- The face to which users of a robot arm bolt their grippers, often changing them.
- Face to ISO 9409-1-50-4-M6: four M6 on a 50 mm circle, 6 mm pin hole on the same circle, 31.5 mm recess, 63 mm pilot. Datum: this face at z = 0, z toward the arm; bolts at 45°, pin at 180°.
- Behind it, a force sensor's hub at z 17.5: 26 mm across, 8 mm centre bore, six clearance holes for M3 on an 18 mm circle (30°, then every 60°), and 3 mm dowels at 60° and 180°.
- Surrounding housing, which it mustn't touch: 64 mm recess from z 6.5 to 8.5, a cone from 43 mm at z 8.5 to 36 at z 11.5, then a 28 mm throat to z 16.
- A 24.5 × 2 O-ring seals in the throat.
- Load: 5 kg, with peaks of 35 Nm.
- 3,000 a year.

Users will screw tools on and off, so the threads decide the material: 7075-T6, with M6 threads through the full 8 mm of the disc. The part is turned, milled, drilled, anodised and laser-marked.

The threads are open at the back, and the housing lies only 0.5 mm behind the disc. A screw that goes in more than 8.5 mm presses on the housing, and the sensor then misreads the force on the tool. Nothing in the shape of the part shows that limit, so its face is marked "M6, max. 8 mm deep", in two lines of 3 mm letters between two of the threads. The marking is lasered after anodising and leaves the face flat for the tool. It warns, but can't stop a longer screw. A floor of 1 mm behind each thread would, but with 2 mm for the tap's lead it would leave only 5 mm of full thread. The manual's writer is asked to state the same limit.

The disc stands 6.5 mm out of the housing, which leaves the 63 mm pilot free for the tool. Behind it a cone leads to a 27.6 mm boss that passes the throat with 0.2 mm of air all round. The O-ring's groove is cut to 24.8 mm, so the 2 mm ring is squeezed into 1.6 mm.

The groove is the boss's weakest section. With the screw and dowel holes taken off, 35 Nm gives about 27 MPa there.

The boss ends on the sensor's hub. A 3 mm high pilot centres it, two dowels 120° apart carry the torque and fit one way only, and six M3 threads 6 mm deep pull it tight. They stop 5.3 mm short of the tool's recess, so no water gets through.

The model, in FreeCAD:

```python
"""Tool flange."""

import math
import FreeCAD as App
import Part
from FreeCAD import Vector

LEAD = 0.4
PRESS = 0.015
SLIP = 0.02
DOWEL = 3
DOWEL_LEN = 8


class FACE:
    r = 31.5
    thick = 8
    back = 11
    cone = (21, 17.5)
    recess_r = 15.75
    recess = 6.2
    bolt_r = 25
    bolt = 6
    pin = 6
    pin_depth = 6.2


class TOOL:
    ledge = 17.5
    throat_r = 14
    seal_z = 14
    seal_r = 12.4


class SENSOR:
    hub_bolt_r = 9
    pilot_r = 4
    tap = 6
    dowels = (60, 180)


UP, DOWN = Vector(0, 0, 1), Vector(0, 0, -1)


def polar(r, degrees):
    return r * math.cos(math.radians(degrees)), r * math.sin(math.radians(degrees))


def chamfered(points):
    """A closed outline's corners; a third number on a corner is its chamfer."""
    result = []
    for before, (r, z, *size), after in zip(points[-1:] + points, points, points[1:] + points[:1]):
        if not size:
            result.append((r, z))
            continue
        for other in (before, after):
            share = size[0] / math.dist((r, z), other[:2])
            result.append((r + (other[0] - r) * share, z + (other[1] - z) * share))
    return result


def turn(points):
    corners = [Vector(r, 0, z) for r, z in chamfered(points)]
    profile = Part.Face(Part.makePolygon(corners + corners[:1]))
    return profile.revolve(Vector(0, 0, 0), UP, 360)


def drill(mouths, d, depth, way):
    """Holes from each mouth, along the way into the work."""
    return [Part.makeCylinder(d / 2, depth, mouth, way) for mouth in mouths]


def bolt_circle(r, angles, z):
    return [Vector(*polar(r, a), z) for a in angles]


def evenly(count, first=0):
    return [first + k * 360 / count for k in range(count)]


def tool_flange_back():
    boss, pilot = TOOL.throat_r - 0.2, SENSOR.pilot_r - SLIP
    return [(FACE.r, FACE.thick, LEAD), (FACE.cone[0], FACE.thick), (FACE.cone[1], FACE.back), (boss, FACE.back),
            (boss, TOOL.seal_z - 1.3), (TOOL.seal_r, TOOL.seal_z - 1.3),  # O-ring groove
            (TOOL.seal_r, TOOL.seal_z + 1.3), (boss, TOOL.seal_z + 1.3),
            (boss, TOOL.ledge, 1.2), (pilot, TOOL.ledge), (pilot, TOOL.ledge + 3, LEAD), (0, TOOL.ledge + 3)]


flange = turn([(0, FACE.recess), (FACE.recess_r, FACE.recess), (FACE.recess_r, 0, LEAD), (FACE.r, 0, 0.8), *tool_flange_back()])
# Open at the back, close to the housing: the face is laser-marked "M6, max. 8 mm deep"
holes = drill(bolt_circle(FACE.bolt_r, evenly(4, 45), 0), FACE.bolt, FACE.thick, UP)
holes += drill(bolt_circle(FACE.bolt_r, [180], 0), FACE.pin, FACE.pin_depth, UP)
holes += drill(bolt_circle(SENSOR.hub_bolt_r, evenly(6, 30), TOOL.ledge), 3, SENSOR.tap, DOWN)
holes += drill(bolt_circle(SENSOR.hub_bolt_r, SENSOR.dowels, TOOL.ledge), DOWEL - PRESS, DOWEL_LEN / 2 + 1, DOWN)

result = flange.cut(holes)
Part.show(result)
```
